- Job: hold a drop-in drone battery down in flight, and free it with one gloved thumb.
- Datum: z = 0 on the frame's roof; y = 0 at the outer faces of the battery's lugs, +y away from the battery; x = 0 at the middle lug.
- Battery: three upright lugs, 2.4 mm wide, at x = -8, 0 and 8. Their tops are at z = 26.6. The lid's wall lies 2.4 mm behind their faces at the foot and 2.8 mm at the top, and its underside is at z = 9.6. Below it the battery case's flange reaches equally far out; its underside is at z = 5.2.
- Roof: 3 mm thick, flat up to y = -2, rounding down beyond. Two 3.4 mm holes at x = ±8, y = -4.7.
- Motion: the battery comes straight down and must latch by itself.
- Load: 60 N upward, when the 6 kg battery rebounds on landing.
- Environment: sun, dust, spray mist.
- 10,000 a year.

The catch has to bend at every battery change and still hold 60 N. I make it as one sprung leaf with a hook, moulded in black, UV-stabilised acetal, which stands repeated bending and the sun.

The leaf is 36 mm wide, 1.6 mm thick and 38 mm tall, so a gloved thumb finds its top above the lugs. The hook is 22 mm wide and covers all three lugs. It overlaps them by 1.8 mm with 0.3 mm of play above. Its upper side slopes, so the lugs push it aside on their way down; its underside is flat, so an upward pull doesn't wedge it open. The pull acts about 2 mm inside the leaf's middle. With 2,800 MPa for acetal and 12.3 mm⁴ for the leaf, 60 N bends it outward by 60 x 2 x 24.3² / (2 x 2,800 x 12.3) = 1.0 mm at the hook. That is more than half of the grip, and a warm leaf bends further, so the hold at 60 N is to be tested on a warm catch before it flies.

From foot to hook the leaf is 24.3 mm long. The lugs stand 0.2 mm further out at their foot, so it is bent by 2.0 mm to let them pass. It then strains 1.5 x 1.6 x 2.0 / 24.3² = 0.8%, and needs about 14 N at the hook.

The inner corner between leaf and foot has a fillet of 0.8 mm, half the leaf's thickness, because this bending stretches the leaf most just there. A sharp corner would raise the strain about threefold, to 2.4%, and could crack after many battery changes; with the fillet it rises about 1.5 times, to 1.2%. The fillet stiffens the leaf by only about 2%.

The foot is 2.6 mm thick and runs under the case's flange to the two roof holes. That leaves 2.6 mm for the screw heads: M3 button heads, 1.65 mm high, clear the flange by about 1 mm, but socket cap heads, 3 mm high, would foul it. A slide in the mould forms its screw holes.

The part in CadQuery (millimetres):

```python
"""Battery catch. y from the leaf's inner face, which lies at y = 0.6 in the brief; z from the aircraft's floor, with the roof (z = 0 in the brief) at 592.4. The lid's lugs push the hook aside on their way down; a thumb on the leaf frees them."""

import math
import cadquery as cq

DRAFT = 0.6
SLOPE = math.tan(math.radians(DRAFT))
HUB_DATUM_Y = 178
HUB_TOP = 593
SOCKET_Y = 214
HOLDER_Y = 147
BATTERY_Y = HOLDER_Y
LID_TONGUE = SOCKET_Y - BATTERY_Y + 20
LUG_OUT, LUG_TOP, HOOK_GRIP, HOOK_PLAY = 2.2, 619, 1.8, 0.3  # the battery's catch
CATCH_Y = BATTERY_Y + LID_TONGUE + LUG_OUT + 0.6
CATCH_W, CATCH_T, CATCH_FOOT, CATCH_TOP = 36, 1.6, 2.6, 630
CATCH_FILLET = CATCH_T / 2  # in the inner corner between leaf and foot, which each opening stretches
CATCH_SCREWS = [(x, 231.5) for x in (-8, 8)]

foot, hook, half = HUB_TOP + (HUB_DATUM_Y - CATCH_Y) * SLOPE, LUG_TOP + HOOK_PLAY, CATCH_W / 2
top, reach = foot + CATCH_FOOT, CATCH_FILLET + 0.2
corner = [(-reach, foot + 1), (0.5, foot + 1), (0.5, top + reach), (0, top + reach), (0, top), (-reach, top - reach * SLOPE)]  # y and z; it lies flush with leaf and foot

leaf_outline = (
    cq.Sketch()
    .rect(CATCH_W, CATCH_TOP - foot)
    .vertices("<Y").fillet(0.5)
    .reset()
    .vertices(">Y").fillet(6)
    .reset()
)
leaf = (
    cq.Workplane("XZ", origin=(0, 0, (foot + CATCH_TOP) / 2))
    .placeSketch(leaf_outline)
    .extrude(-CATCH_T, taper=2)
)

foot_outline = cq.Sketch().rect(CATCH_W, CATCH_FOOT).vertices("<Y").fillet(0.5).reset()
foot_plate = (
    cq.Workplane("XZ", origin=(0, 0, (foot + top) / 2))
    .placeSketch(foot_outline)
    .extrude(8.5, taper=DRAFT)
)

# the fillet
fillet = (
    cq.Workplane("YZ", origin=(0.05 - half, 0, 0))
    .polyline(corner).close()
    .extrude(CATCH_W - 0.1)
    .edges(cq.selectors.NearestToPointSelector((0, 0, top)))
    .fillet(CATCH_FILLET)
)

hook_wedge = (
    cq.Workplane("XZ", origin=(0, 0, hook + 3))
    .rect(22, 6)
    .workplane(offset=0.6 + HOOK_GRIP)
    .center(0, -2.5)
    .rect(22 - 2 * 0.03, 1 - 2 * 0.03)
    .loft(ruled=True)
)

screw_holes = (
    cq.Workplane("XY", origin=(0, 0, foot - 1))
    .pushPoints([(x, y - CATCH_Y) for x, y in CATCH_SCREWS])
    .circle(3.8 / 2)
    .extrude(CATCH_FOOT + 2)
)

result = leaf.union(foot_plate).union(fillet).union(hook_wedge).cut(screw_holes)
```
